This housing closes the rear of an 8 N m servo motor in a welding robot; 1,000 are needed a year. Measured back from its joint with the motor housing, it holds a brake of 103 mm diameter from 0 to 43 mm, on three M5 screws on a 90 mm circle, and a 32 × 9 mm shaft bearing from 43 to 52 mm with a wave washer 1.6 mm high behind it. The bearing must slide as the shaft warms. The leads pass the brake in a channel 11 mm wide, which starts 33 mm off the axis in its back, midway between two of its screws, and runs out and along its side. The motor housing offers a 115 mm bore and four M4 threads on a 126 mm circle, in the corners of an octagon 130 mm across flats. A toothed lock washer, 8 mm across and 0.5 mm thick, goes under each M4 head and bites through any coating, to earth the motor housing. At 58 mm sits a 40 mm encoder board with two M2.5 screws on a 33 mm circle, its sensor needing a 26 mm opening. An M20 power socket and an M4 earth screw must clear the board's 44 mm cap. The brake reacts 8 N m.

The bores must share one axis, and 1,000 a year does not call for a casting tool. I turn the piece from 6061 bar, then mill its flats and holes and anodise it, with the land round the earth thread masked, so that the earth terminal lies on bare metal.

A spigot of 114.9 mm, 2.5 mm long, centres it in the motor housing. The brake gets a 104 mm bore. Behind it stays a floor 15 mm thick, which takes the M5 threads and the bearing. The bearing's bore is 32.02 mm, so the ring slides and the wave washer can push it.

The tie screws run in the octagon's corners, outside the brake. Their heads are sunk 26 mm from the rear, so M4 × 40 screws are long enough. The M20 thread goes right through the floor, 37 mm off the axis and midway between two of the M5 threads, so it opens into the brake's channel and lets the leads in. The earth thread lies at the same distance, a quarter turn away.

The board's two M2.5 holes overlap the edge of the bearing's bore, and only 4.4 mm of metal lies over the wave washer. A thread 5.2 mm deep, with the usual run-out, would need 6.3 mm of drilling and could leave a burr where the ring slides, which starts 6 mm down. So I drill them 5.3 mm deep, 5.7 mm with the drill's point, and tap them 4.4 mm with a bottoming tap. That ends them 0.3 mm short of the bearing and still holds the screws, which enter by 3.9 mm. Beside the washer they open 0.5 mm into the bore's side, and they are deburred there.

CAD program (FreeCAD, mm):

```python
"""Large brake housing. z = 0 is the face of the motor's flange, and the shaft points up: the joint with the motor housing lies at z = -98, and the rear at z = -156."""

import math
import FreeCAD as App
import Part
from FreeCAD import Vector

LEAD = 0.4
SLIP = 0.04
EASY = 0.1
SPIGOT = 2.5
BOARD_SCREWS = 33
CAP_D = 44
SENSOR_ROOM = 26
X = Vector(1, 0, 0)
Z = Vector(0, 0, 1)
DRILL_POINT = math.tan(math.radians(20))

flats = 130
stator = 115
tie_circle = 126
brake = 103
brake_circle = 90
rear_web = 24
plug = 20

joint = -98
floor = -141
rear_bearing = -150
rear = -156
length = joint - rear


def bolt_circle(z, d, count, first=None):
    first = 180 / count if first is None else first
    angles = [math.radians(first + 360 * k / count) for k in range(count)]
    return [Vector(d / 2 * math.cos(a), d / 2 * math.sin(a), z) for a in angles]


def octagon(flats, z):
    return bolt_circle(z, flats / math.cos(math.radians(22.5)), 8, 22.5)


def revolved(points):
    """A closed outline of points (radius, z), revolved about z."""
    corners = [Vector(r, 0, z) for r, z in points]
    return Part.Face(Part.makePolygon(corners + corners[:1])).revolve(Vector(0, 0, 0), Z, 360)


def tapped(spots, up, d, core, depth, drilled):
    """Cutters for threaded holes, which go down from their spots against up."""
    r, core = d / 2, core / 2
    cutters = []
    for spot in spots:
        cutter = revolved([(0, 0), (r, 0), (r, -depth), (core, -depth), (core, -drilled), (0, -drilled - core * DRILL_POINT)])
        cutter.Placement = App.Placement(spot, App.Rotation(Z, up))
        cutters.append(cutter)
    return cutters


# The turned piece, with a chamfer on each square edge
outside = round(1.06 * flats) / 2
spigot = (stator - EASY) / 2
top = joint + SPIGOT
brake_bore = (brake + 1) / 2
bearing_bore = (32 + SLIP / 2) / 2
shoulder = rear_bearing - 1.6  # room for the preload washer at its working height
web = rear_web / 2
room = SENSOR_ROOM / 2
room_end = rear + 3

body = revolved([
    (outside - LEAD, rear), (outside, rear + LEAD),
    (outside, joint - LEAD), (outside - LEAD, joint),
    (spigot, joint),
    (spigot, top - LEAD), (spigot - LEAD, top),
    (brake_bore + LEAD, top), (brake_bore, top - LEAD),
    (brake_bore, floor),
    (bearing_bore + LEAD, floor), (bearing_bore, floor - LEAD),
    (bearing_bore, shoulder),
    (web + LEAD, shoulder), (web, shoulder - LEAD),
    (web, room_end + LEAD), (web + LEAD, room_end),
    (room, room_end),
    (room, rear + LEAD), (room + LEAD, rear),
])

# The eight flats
corners = octagon(flats, rear - 1)
prism = Part.Face(Part.makePolygon(corners + corners[:1])).extrude(Z * (length + SPIGOT + 2))
body = body.common(prism)

# Tie screws: seats for the heads from the rear, clearance holes from the joint
seat_depth = length - 8 * 4
for spot in bolt_circle(rear, tie_circle, 4, 67.5):
    body = body.cut(Part.makeCylinder(8.5 / 2, seat_depth, spot))
for spot in bolt_circle(joint, tie_circle, 4, 67.5):
    body = body.cut(Part.makeCylinder(4.5 / 2, 8 * 4 + 0.5, spot, -Z))

seat = CAP_D / 2 + plug * 0.75
threads = [
    *tapped(bolt_circle(rear, BOARD_SCREWS, 2), -Z, 2.5, 2.05, 4.4, 5.3),  # they end short of the bearing, and are deburred beside the wave washer
    *tapped([Vector(0, seat, rear)], -Z, 4, 3.3, 7, 8.1),  # the lead's earth core
    Part.makeCylinder(plug / 2, floor - rear + 3.5, Vector(seat, 0, rear)),  # the power socket
    *tapped(bolt_circle(floor, brake_circle, 3), Z, 5, 4.2, 2.3 * 5, 2.3 * 5 + 2.5 * 0.8),
]
for thread in threads:
    body = body.cut(thread)

result = body
Part.show(result)
```
